- The sloping control face of a vehicle's nose, at 45 degrees. It frames a service door and carries a few devices beside it.
- Datum: middle of the line where the slope meets the body's roof; y runs up the slope, so all places below are negative.
- The nose wall beneath is 410 wide and reaches 120 forward in plan, with vertical corners of radius 70. The face must follow its outline and must not cross the seam with the body.
- Door: 288 x 122, corner radius 3, centred at y -88, flush. It hinges at its lower edge; M3 hinge screws on this part at x ±107 and ±121, y -156.4.
- Rotary switch, 22 mm type with key, at (173, -43). Push button, 7 mm thread, at (174, -130).
- Charge socket, 22 mm body, at (-178, -40), with M3 screws 34 apart.
- Hand forces only. 200 a year.

Everything on this face lies in one plane, so it can stay a flat laser-cut sheet with no bends. I use 1.5 mm DC01, welded to the nose wall and coated with it.

A vertical corner of radius 70 cut by a 45 degree plane is an ellipse, so the lower corners are quarter ellipses of 70 by 99. The top edge is held back 1.6 mm along the slope. The sheet is cut square, and this keeps its lower edge just ahead of the seam.

The door opening leaves 0.75 mm all round, enough for paint and hinge play. Above it a strip of nearly 25 mm remains, and 60 at each side for the devices. The switch hole has a 3.2 mm notch so that the switch cannot turn. The hinge screws go into clinch nuts, as 1.5 mm sheet is too thin to tap.

The part in CadQuery (millimetres):

```python
"""Nose slope."""

import math
import cadquery as cq

SIDES = (1, -1)  # left, right
CLEAR = {3: 3.4, 4: 4.5, 5: 5.5, 6: 6.6, 8: 9}
CLINCH = {3: (4.2, 6.3, 1.5), 4: (5.4, 7.9, 2), 5: (6.4, 8.7, 2), 6: (8.7, 11, 4)}  # hole, body, high
WIDTH = 410
SKIN = 1.5
HALF = WIDTH / 2
NOSE, NOSE_R, SLOPE = 120, 70, 45
CORNER_X, CORNER_Y = HALF - NOSE_R, NOSE_R - NOSE
COS = math.cos(math.radians(SLOPE))
DOOR, DOOR_Y, DOOR_GAP = (288, 122), -88, 0.75
HINGE_X = 114
HINGE_Y = DOOR_Y - (DOOR[1] + DOOR_GAP) / 2
HINGE_SCREWS = 14
BUTTON_HOLE = 22.3
BUTTON_NOTCH = (3.2, 24.1)  # its key notch: wide, and long with the hole
SOCKET_AT, POWER_AT, RESET_AT = (-178, -40), (173, -43), (174, -130)
SOCKET_HOLE = 22.3
SOCKET_SCREWS = 34


def circles(points, d):
    """Cutters for like holes."""
    return cq.Workplane("XY").pushPoints(points).circle(d / 2).extrude(-SKIN)


def hinge_holes(way):
    """The screws of both hinges on the door (way 1) or on the slope (way -1)."""
    return [(side * HINGE_X + k * HINGE_SCREWS / 2, HINGE_Y + way * HINGE_SCREWS / 2) for side in SIDES for k in SIDES]


def ear_holes(at, pitch):
    return [(at[0] + side * pitch / 2, at[1]) for side in SIDES]


def keyed_hole(at):
    """A cutter for a 22 mm device's hole with its key notch."""
    notch = (
        cq.Workplane("XY", origin=(at[0], at[1], 0))
        .rect(BUTTON_NOTCH[0], BUTTON_NOTCH[1] - BUTTON_HOLE / 2, centered=(True, False))
        .extrude(-SKIN)
    )
    return circles([at], BUTTON_HOLE).union(notch)


top, knee, brow = -SKIN - 0.1, CORNER_Y / COS, -NOSE / COS

door = (
    cq.Workplane("XY", origin=(0, DOOR_Y, 0))
    .rect(DOOR[0] + 2 * DOOR_GAP, DOOR[1] + 2 * DOOR_GAP)
    .extrude(-SKIN)
    .edges("|Z")
    .fillet(3 + DOOR_GAP)
)

slope = (
    cq.Workplane("XY")
    .moveTo(-HALF, knee)
    .ellipseArc(NOSE_R, NOSE_R / COS, 180, 270)
    .lineTo(CORNER_X, brow)
    .ellipseArc(NOSE_R, NOSE_R / COS, 270, 360)
    .lineTo(HALF, top)
    .lineTo(-HALF, top)
    .close()
    .extrude(-SKIN)
    .cut(door)
    .cut(keyed_hole(POWER_AT))
    .cut(circles([SOCKET_AT], SOCKET_HOLE))
    .cut(circles([RESET_AT], 7.2))
    .cut(circles(ear_holes(SOCKET_AT, SOCKET_SCREWS), CLEAR[3]))
    .cut(circles(hinge_holes(-1), CLINCH[3][0]))
)

result = slope
```
